At the tail of a small drone a 2.3 g video antenna needs a holder that bends in a crash and springs back. Taking the deck's top face, the midline and the craft's centre as datum, with +y aft, two M2 screws with 3.8 mm heads go down into the frame at (±7.3, 38.7) mm, and the antenna's cable comes up behind the deck's edge at y = 35.5. The antenna has a 3 mm stem and a cap 15 mm across and 11 mm long, whose far end must stay within 35 mm above the deck and 98 mm aft of the craft's centre; knocks load it with about 1 N, and 2,000 a year are built.

Bending and springing back ask for a soft elastic material, so this is moulded TPU, and it uses the two frame screws already there.

Two arms, 4.6 x 4 mm in section, run from the screws to a sleeve on the midline. The sleeve leans back at 16.5° above level, which keeps the cap low and well clear of the deck, and leaves its lower end open to the cable.

The sleeve is 12.2 mm long and 6.4 mm across. Its bore is 0.04 mm tighter than the stem at the mouth and about 0.25 mm tighter at the fork, so it grips without glue. The taper also lets the mould's pin draw out.

Each screw boss is 2.2 mm tall, with a 4.2 mm round seat that clears the head from the arm. Soft material under a screw head loses tension in time, so I keep it this thin. Blends of 1.2 mm join the arms to the sleeve.

The model, in CadQuery:

```python
"""Antenna mount."""

from math import cos, radians, sin, tan
import cadquery as cq

ROTOR_X, ROTOR_Y = 35.6, 31.4
REAR_HEADING = 233
M2_CLEAR = 2.2
BOSS_ANGLES = (-67.5, -22.5, 22.5, 67.5)
BOSS_R = 29.2
MOUNT_BOSS_D, MOUNT_BOSS_H, MOUNT_ARM_D, MOUNT_TUBE_D, MOUNT_TUBE_L = 5.2, 2.2, 4, 6.4, 11
MOUNT_Y, MOUNT_Z, MOUNT_BLEND, ANTENNA_RISE = 44.3, 2.2, 1.2, 16.5
STEM_D = 3


def polar(r, angle, centre=(0, 0)):
    return centre[0] + r * cos(radians(angle)), centre[1] + r * sin(radians(angle))


def flip(points):
    """The same points on the other side, in the opposite order."""
    return [(-x, y) for x, y in reversed(points)]


REAR = (ROTOR_X, ROTOR_Y)
TAIL_BOSS = polar(BOSS_R, REAR_HEADING + BOSS_ANGLES[0], REAR)


def both(*points):
    return [*points, *flip(points)]


ANTENNA_WAY = cq.Vector(0, *polar(1, ANTENNA_RISE))
MOUNT_FORK = cq.Vector(0, MOUNT_Y, MOUNT_Z)
SLEEVE = cq.Plane(origin=MOUNT_FORK, xDir=(1, 0, 0), normal=ANTENNA_WAY)


def mount_bore():
    """Tight on the stem, and tighter toward the fork."""
    length = MOUNT_TUBE_L + 3
    radius = STEM_D / 2 - 0.02
    return cq.Workplane(obj=cq.Solid.makeCone(
        radius, radius - length * tan(radians(0.55)), length,
        MOUNT_FORK + ANTENNA_WAY * MOUNT_TUBE_L, ANTENNA_WAY * -1,
    ))


def is_joint(edge, *solids):
    """Whether the edge runs where all the solids meet."""
    middle = cq.Vertex.makeVertex(*edge.positionAt(0.5).toTuple())
    return all(middle.distance(solid) < 1e-3 for solid in solids)


def make_antenna_mount():
    """A soft fork whose sleeve grips the antenna's stem; z from the deck's top face."""
    mount = (
        cq.Workplane(SLEEVE)
        .workplane(offset=-1.2)
        .circle(MOUNT_TUBE_D / 2)
        .extrude(MOUNT_TUBE_L + 1.2)
        .edges("%CIRCLE")
        .fillet(0.5)
    )
    feet = both(TAIL_BOSS)
    for x, y in feet:
        start, end = cq.Vector(x, y, MOUNT_BOSS_H / 2), MOUNT_FORK + ANTENNA_WAY * 2.4
        way = end - start
        arm = (
            cq.Workplane(cq.Plane(origin=start, xDir=way.cross(cq.Vector(0, 0, 1)), normal=way))
            .ellipse(MOUNT_ARM_D / 2 + 0.3, MOUNT_ARM_D / 2)
            .extrude(way.Length)
        )
        solids = mount.val(), arm.val()
        mount = mount.union(arm).edges().filter(lambda e: is_joint(e, *solids)).fillet(MOUNT_BLEND)

    deck = cq.Workplane("XY").pushPoints(feet)
    boss_top = cq.Workplane("XY", origin=(0, 0, MOUNT_BOSS_H)).pushPoints(feet)
    return (
        mount
        .union(deck.circle(MOUNT_BOSS_D / 2).extrude(MOUNT_BOSS_H))
        .cut(deck.circle(MOUNT_BOSS_D / 2 + 0.1).extrude(-4))
        .cut(boss_top.circle(M2_CLEAR / 2).extrude(5, both=True))
        .cut(boss_top.circle(2.1).extrude(4))
        .cut(mount_bore())
    )


result = make_antenna_mount()
```
